- Needed: 200,000 a year, for the drill drive of a toy gearbox.
- It takes the drive from a crown gear and must hold fast on a plain round steel shaft, 1.7 mm in diameter, which has no flat or key.
- Crown gear: 24 teeth with 20-degree flanks, on a ring from 5.6 to 6.6 mm radius. Tooth tips lie 2.1 mm and roots 3.15 mm from the pinion's axis. The drill should turn 2.4 times as fast.
- Along the shaft, measured from the crown gear's axis: the shaft begins at 3.7 mm, and a bearing rib stands at 8.8 mm.
- Torque to hold: about 5 mN m when the drill jams. Speed: up to 140 rpm, dry.

A speed-up of 2.4 from 24 teeth makes 10. At module 0.5 the pinion measures 6.0 mm over its tips and 3.7 at its roots, which leaves 0.15 mm to the crown's roots and 0.25 to its tips.

I mould it in acetal for dry running. It is 4.0 mm long. Flush with the shaft's end it covers the whole 1 mm ring of teeth, with more than a millimetre over at each side, and stays more than 1 mm clear of the bearing rib.

The shaft has nothing to key on, so the bore is a hexagon, 1.65 mm across flats, pressed on the 1.7 mm shaft. Only six lines bite, so it goes on more easily than a full round press and is less touchy about the bore's size. At the hexagon's corners, 0.9 mm is left under the tooth roots. One end of the bore has a lead-in.

The model, in OpenSCAD:

```openscad
// Drill pinion. Z runs along its bore from the end with the lead-in, not from the crown gear's axis as in the brief.

$fn = 96;

PRESS = 0.05;
LEAD_IN = 0.3;
BACKLASH = 0.08;
DEDENDUM = 1.3;
PRESSURE_ANGLE = 20;
ROOT_ROUND = 0.3;  // the gaps are rounded over this depth, in modules
SHAFT_D = 1.7;
DRILL_MODULE = 0.5;
DRILL_TEETH = 10;
DRILL_PINION_L = 4.0;

ARC_STEPS = 16;
eps = 0.01;

function toward(length, angle) = length * [cos(angle), sin(angle)];

function involute(a) = tan(a) * 180 / PI - a;

// Points on the arc from a through b to c, for arcs under half a turn.
function arc(a, b, c) =
    let (
        u = b - a,
        v = c - a,
        centre = a + [v.y * (u * u) - u.y * (v * v), u.x * (v * v) - v.x * (u * u)]
                     / (2 * (u.x * v.y - u.y * v.x)),
        p = a - centre,
        q = c - centre,
        start = atan2(p.y, p.x),
        swing = atan2(p.x * q.y - p.y * q.x, p * q)
    )
    [for (i = [0 : ARC_STEPS]) centre + toward(norm(p), start + swing * i / ARC_STEPS)];

module hexagon(across_flats) {
    circle(r = across_flats / sqrt(3), $fn = 6);
}

// The chamfer at the mouth of a bore that runs up from z = 0.
module lead_in(d, size = LEAD_IN) {
    translate([0, 0, -eps])
        cylinder(h = size + 0.1 + eps, r1 = d / 2 + size + eps, r2 = d / 2 - 0.1);
}

// Involute teeth, the first along X.
module teeth(count, size, thinning = 0, addendum = 1) {
    pitch = size * count / 2;
    base = pitch * cos(PRESSURE_ANGLE);
    tip = pitch + size * addendum;
    root = pitch - size * DEDENDUM;
    thickness = size * PI / 2 - thinning;
    foot = root + size * ROOT_ROUND;
    low = max(base, foot);
    mid = (low + tip) / 2;

    function half(r) = thickness / (2 * pitch) * 180 / PI
        + involute(PRESSURE_ANGLE) - involute(acos(min(base / r, 1)));

    polygon([
        for (k = [0 : count - 1])
            let (
                middle = 360 * k / count,
                following = 360 * (k + 1) / count,
                rise = [for (r = [low, mid, tip]) toward(r, middle - half(r))],
                fall = [for (r = [tip, mid, low]) toward(r, middle + half(r))],
                gap = [
                    toward(foot, middle + half(low)),
                    toward(root, (middle + following) / 2),
                    toward(foot, following - half(low))
                ]
            )
            for (edge = [rise, fall, gap])
                each arc(edge[0], edge[1], edge[2])
    ]);
}

difference() {
    linear_extrude(DRILL_PINION_L)
        teeth(DRILL_TEETH, DRILL_MODULE, BACKLASH / 2);
    translate([0, 0, -eps])
        linear_extrude(DRILL_PINION_L + 2 * eps)
            hexagon(SHAFT_D - PRESS);
    lead_in(SHAFT_D + 0.05);
}
```
